- Guides the sliding rod of a robot's front bumper, and stops it at both ends of travel.
- Datum: deck top z = 0, robot centreline x = 0, y rearward.
- Deck: front edge at y = -10; 4.2 mm holes at x = -8, 0, 8 and y = -6, 2, 10.
- Rod: 4 mm steel along y, at x = 0, z = 8.5.
- Forward stop: a 10 mm collar on the rod, whose front face must rest at y = 18.
- Rear stop: a 10 mm rubber washer on the rod, which must land at y = -18.
- Two M4 screw tips travel with the rod at x = ±8, z = 8.5. They end at y = -15 at rest and move 3.3 mm rearward. They must keep the bumper upright.
- Sensor housings stand at x = ±12.2.
- Load: 190 N rearward through the washer.
- 3,000 a year.

Two stop faces 36 mm apart and a flat deck between them make a U. One piece of 1.5 mm 5052-H32, pierced and blanked in a die and folded twice, gives both guides and both stops. It is 23.6 mm wide, which leaves 0.4 mm to each sensor housing.

The rod runs in 4.2 mm holes. The outer holes are 4.5 mm, so the screw tips stop the bumper turning but do not bind when pitches vary. The ends rise to 14.5 mm, which leaves 3.9 mm of metal above the rod's hole.

The washer's 190 N acts 7.75 mm above the middle of the web. The full width has a modulus of 23.6 × 1.5²/6 = 8.85 mm³, so the fold sees 166 MPa against a yield of 193. That is close. Across the front row of holes the bare web has less than half that modulus and would yield, so tight screws there must pass the load into the deck. This has to be tested. The web has all nine grid holes, so two screws can sit in the front row, where the knock tries to lift it.

The part in CadQuery (millimetres):

```python
"""Bumper bracket. Here x points rearward (the brief's y), and y is the brief's -x; z = 0 is the deck top."""

import cadquery as cq

PITCH, HOLE = 8, 4.2
SHEET = 1.5
BEND_R = 1.5
DECK_ROWS = 19
DECK_Y, DECK_Z = 66, 52
DECK_TOP = DECK_Z + SHEET
FIRST_ROW = DECK_Y - (DECK_ROWS - 1) * PITCH / 2
ROD_Z = 62
GUIDE_L, GUIDE_W, GUIDE_H, GUIDE_R = 36, 23.6, 14.5, 5
GUIDE_HOLE = 4.5  # the outer holes give the two screw tips play for the tolerances of their pitch and the bracket's
GUIDE_ROWS = [FIRST_ROW + k * PITCH for k in range(3)]


def row(count, pitch=PITCH):
    return [(k - (count - 1) / 2) * pitch for k in range(count)]


def channel(width, length, height, radius, columns, rows, leg_holes):
    """A perforated web on z = 0 with a flange folded up at each side."""
    inside = (
        cq.Workplane("XY", origin=(0, 0, SHEET))
        .box(width - 2 * SHEET, length, height, centered=(True, True, False))
        .edges("|Y and <Z")
        .fillet(BEND_R)
    )
    plate = (
        cq.Workplane("XY")
        .box(width, length, height, centered=(True, True, False))
        .edges("|Y and <Z")
        .fillet(BEND_R + SHEET)
        .cut(inside)
        .edges("|X and >Z")
        .fillet(radius)
    )
    web_cutters = (
        cq.Workplane("XY")
        .pushPoints([(x, y) for x in columns for y in rows])
        .circle(HOLE / 2)
        .extrude(SHEET)
    )
    leg_cutters = (
        cq.Workplane("YZ")
        .pushPoints([(y, leg_holes) for y in rows])
        .circle(HOLE / 2)
        .extrude(width, both=True)
    )
    return plate.cut(web_cutters).cut(leg_cutters)


GUIDE = dict(width=GUIDE_L, length=GUIDE_W, height=GUIDE_H, radius=GUIDE_R, columns=GUIDE_ROWS, rows=row(3), leg_holes=ROD_Z - DECK_TOP)

guide_cutters = (
    cq.Workplane("YZ")
    .pushPoints([(y, GUIDE["leg_holes"]) for y in row(2, 2 * PITCH)])
    .circle(GUIDE_HOLE / 2)
    .extrude(GUIDE_L, both=True)
)
bracket = channel(**GUIDE).cut(guide_cutters)

result = bracket
```
